This side wall carries the handle of an outdoor steel switch box, 60,000 a year; positions are (up from its lower end, out from the house wall) in mm. It joins a back panel with its rear face 4.2 out and 4 mm pegs 60 and 160 up, 7 mm in from this wall's outer face, a bottom panel with a 4 x 1.2 mm tab at (1.4, 56), and a hood whose rear lip starts 210 up. A 12 mm handle shaft passes at (105, 22.5), rivets of 4 mm at (65, 54) and (145, 54) share 211 N when the handle is hauled against its stop, 1/2 to 1 inch conduit enters 27 up, and the 1.2 mm lid, face 90 out, hinged at (193, 82.5) with ears 23 mm past the hinge, must stop at 100° and lodge when pushed 3 mm in.

Besides closing the box, this wall supports the handle and holds the lid up. I press it from 1.2 mm galvanised steel: one stroke wipes the flange and shears the conduit rings, and the holes are pierced afterwards. Even one rivet alone would bear on the sheet with only 211 / (4 x 1.2) = 44 N/mm², so it needs no thickening.

The 12 mm flange lies behind the back panel. Its 4.2 mm holes fit the pegs, and it ends 0.2 mm short of the hood's lip. A 4.6 mm notch takes the bottom panel's tab. The shaft hole is 12.4 mm.

The front corner is cut away around the hinge. The lid's ears swing at 24.2 mm radius inside a 24.7 mm curve, and a straight edge stops them at 100°. Beyond the curve, a notch 1.7 mm wide traps the 1.2 mm ear once the lid is pushed in.

The conduit rings lie almost tangent, 15 mm from the house wall, and hang on 2.4 mm ties.

The part in build123d (millimetres):

```python
"""Lever side: x runs from the middle of the box to this wall's outer face at 81, y up from its lower end, z out from the house wall."""

from math import hypot
from build123d import *

T, BEND = 1.2, 1.2  # sheet and inside radius
CORNER, SEAM = T + BEND, 0.2
HALF, LENGTH, FOOT, FACE, LAP = 81, 222, 3, 90, 12
RIM = FACE - T
TOP_Y = LENGTH - T
WALL_H, WALL_Y, TAB_Z, TAB_W = RIM - 0.1, 0.8, 56, 4  # bottom wall and its locating tabs
KO_SMALL = (34.9, 28.2, 22.2, 15)
KO_LOW = 15
KO_LAND = 0.7
KO_SIDE_Y = 27
KO_STEP, KO_TIE = T + 0.05, 2.4  # each ring is sheared right through between its ties; paint shuts the cut
PEG_D = 4
PEG_X = 74
PEGS_Y = (60, 160)
COVER_END = 216
HINGE_Y = 193
HINGE_Z = 82.5
COVER_OPEN, COVER_SLIDE = 100, 3  # raised and pushed in, its ears lodge in notches of the sides
AXIS_Y = 105
PIVOT_Z = 22.5
RIVET_HOLE = 4.2
RIVET_PITCH = 80
RIVET_Z = 54
SHAFT_D = 12


def side_plane(x, z=0, turn=0):
    """Parallel to the lever's wall, with its origin at the pivot's y and at height z."""
    return Plane(Plane.YZ.location * Pos(AXIS_Y, z, x) * Rot(0, 0, turn))


def knockout(plane, sizes, tangent=True):
    """Rings sheared into this face, sunk and flush in turn; tangent ones rise from its origin."""
    for k, d in enumerate(sizes):
        rise = min(k, 2) * KO_LAND + sizes[min(k, 2)] / 2 if tangent else 0
        sunk = plane.location * Pos(0, rise, -KO_STEP)
        add(Solid.make_cylinder(d / 2, KO_STEP, Plane(sunk)), mode=Mode.ADD if k % 2 else Mode.SUBTRACT)
        for x in [d / 2] if d == sizes[-1] else [d / 2, -d / 2]:  # the slug hangs on one tie, each ring on two
            for z, mode in ((0, Mode.ADD), (KO_STEP / 2, Mode.SUBTRACT)):
                add(Solid.make_cylinder(KO_TIE / 2, KO_STEP / 2, Plane(sunk * Pos(x, 0, z))), mode=mode)


def side_form(inset):
    """What the side wall's outer (inset 0) or inner (inset T) face encloses."""
    with BuildPart() as form:
        with Locations((HALF - inset, -10, FOOT + inset)):
            Box(30, LENGTH + 20, FACE + 10, align=(Align.MAX, Align.MIN, Align.MIN))
        fillet(form.edges().filter_by(Axis.Y).group_by(Axis.X)[-1].sort_by(Axis.Z)[0], CORNER - inset)
        knockout(Plane((HALF - inset, KO_SIDE_Y, KO_LOW), (0, 1, 0), (1, 0, 0)), KO_SMALL)
    return form.part


def tail_room():
    """What the raised cover's ear sweeps about the hinge, with its stop and the notch that holds it up"""
    stop, face, ear = RIM - SEAM - HINGE_Z, FACE - HINGE_Z, COVER_END - HINGE_Y
    with BuildSketch() as room:
        Circle(hypot(face, ear) + 0.5)
        with Locations((0, stop)):
            Rectangle(2 * ear, 2 * ear, align=Align.MIN, mode=Mode.INTERSECT)
            Rectangle(ear + COVER_SLIDE + 0.5, face + 0.3 - stop, align=Align.MIN)
    return room.sketch


def peg_holes():
    with BuildSketch() as holes, Locations([(PEG_X, y) for y in PEGS_Y]):
        Circle(PEG_D / 2 + 0.1)
    return holes.sketch


def side_wall():
    # Walls with ringed knockouts are pressed singly and spot welded to the back
    with BuildPart() as wall:
        add(side_form(0))
        add(side_form(T), mode=Mode.SUBTRACT)
        with BuildSketch(Plane.YZ):
            Rectangle(TOP_Y - BEND, WALL_H - 0.3, align=Align.MIN)
            with Locations((HINGE_Y - 11, HINGE_Z - 10)):  # room for the hinge
                RectangleRounded(60, 60, 2, align=Align.MIN, mode=Mode.SUBTRACT)
            add(Pos(HINGE_Y, HINGE_Z) * Rot(0, 0, -COVER_OPEN) * tail_room(), mode=Mode.SUBTRACT)
            with Locations((0, TAB_Z)):
                Rectangle(2 * (WALL_Y + T + 0.1), TAB_W + 0.6, mode=Mode.SUBTRACT)
        extrude(amount=HALF, mode=Mode.INTERSECT)
        with BuildSketch():  # the flange is mitred below, and ends short of the hood's rear lip
            end = LENGTH - LAP - SEAM
            Polygon((HALF, 0), (HALF, LENGTH), (HALF - T, LENGTH), (HALF - T, end), (HALF - LAP, end), (HALF - LAP, LAP + 2),
                    (HALF - CORNER, CORNER + 2), (HALF - CORNER, 0), align=None)
            add(peg_holes(), mode=Mode.SUBTRACT)
        extrude(amount=FACE, mode=Mode.INTERSECT)
        with Locations((0, end)):
            Box(HALF, LAP, FOOT + CORNER, align=Align.MIN, mode=Mode.SUBTRACT)
        with Locations(Pos(HALF, 8, 11) * Rot(0, 90, 0)):  # spot weld
            Hole(2, 0.12)
    return wall.part


def mechanism_holes():
    with BuildSketch() as holes:
        with Locations((0, PIVOT_Z)):
            Circle(SHAFT_D / 2 + 0.2)
        with Locations((0, RIVET_Z)), GridLocations(RIVET_PITCH, 0, 2, 1):
            Circle(RIVET_HOLE / 2)
    return holes.sketch


with BuildPart() as wall:
    add(side_wall())
    with BuildSketch(side_plane(HALF)):
        add(mechanism_holes())
    extrude(amount=-T, mode=Mode.SUBTRACT)

result = wall.part
```
